- Grips the filling nozzle of a bottling robot and guides its lower end.
- Datum: axis of the middle nozzle, and this bar's top face.
- Nozzle: steel tube 4 mm across with a 0.5 mm wall, its tip 29 below the datum face. One is used, but there must be places for two more at ±40, the bottles' pitch.
- Guide bar above, across a 3 mm gap: the same three places, and M4 screws coming down at ±47, 3 mm behind the nozzles' line.
- A flat plate stands 13 mm behind that line, and ends 2 mm under the datum face.
- Room below: the bottles' rims come up to 21 mm under the datum face.
- Load: hand force when the nozzle is changed. It must not dent the tube.
- Wet with product, wiped daily. 300 a year.

Two bars guide a tube better than one thick one. With this bar 9 mm thick, the guides span 9 + 3 + 9 = 21 mm, and the 0.1 mm play in each lets the tip stray only about as much again. The bar also stays 12 mm above the bottles' rims.

I mill it from 6061, 102 × 20 × 9 mm. Its back meets the plate behind over the top 2 mm, and the nozzles' line lies 7 mm from the front edge. That is enough for an M3 thread from the front into each guide, so one nozzle can be changed without loosening the others. The screw bears straight on the thin tube and may be only finger tight, about 0.05 N m.

The M4 threads at the ends go right through; only 2 mm of metal remains outside them, which is enough for clamping two bars together. Outline, guides and end threads are cut from above in one clamping; the front threads are tapped in a jig.

CAD program (OpenSCAD, mm):

```openscad
// Clamp bar. The origin is the middle of its front edge, on the underside: the
// middle nozzle's axis stands at x = 0, y = 7, and the top face, the datum for
// heights, lies at z = 9.

$fn = 96;

SIDES = [1, -1];
LEAD_IN = 0.5;
BAR_W = 102;
BAR_D = 20;
BAR_T = 9;
BAR_END_X = 47;
NOZZLE_D = 4;
NOZZLE_IN = 7;
NOZZLE_XS = [0, 40, -40];
eps = 0.01;


// A drill that goes in along +z from the origin.
module drilled(d, deep) {
    translate([0, 0, -eps])
        cylinder(d = d, h = deep + eps);
}


// A fitting hole with its lead-in, down from the origin.
module reamed(d, deep) {
    translate([0, 0, -deep])
        cylinder(d = d, h = deep);
    translate([0, 0, -LEAD_IN])
        cylinder(r1 = d / 2, r2 = d / 2 + LEAD_IN + eps, h = LEAD_IN + eps);
}


// A block between three pairs of coordinates, with its upright corners rounded.
module slab(xs, ys, zs, radius) {
    translate([xs[0], ys[0], zs[0]])
        linear_extrude(zs[1] - zs[0])
            offset(r = radius) offset(delta = -radius)
                square([xs[1] - xs[0], ys[1] - ys[0]]);
}


// What both bars share: three nozzle guides, of which the middle one is used.
module nozzle_bar() {
    difference() {
        slab([-BAR_W / 2, BAR_W / 2], [0, BAR_D], [0, BAR_T], 1);
        for (x = NOZZLE_XS)
            translate([x, NOZZLE_IN, BAR_T])
                reamed(NOZZLE_D + 0.1, BAR_T + eps);
    }
}


difference() {
    nozzle_bar();
    for (s = SIDES)
        translate([s * BAR_END_X, BAR_D / 2, 0])
            drilled(4, BAR_T + eps);
    for (x = NOZZLE_XS)
        translate([x, 0, BAR_T / 2])
            rotate([-90, 0, 0])
                drilled(3, NOZZLE_IN);
}
```
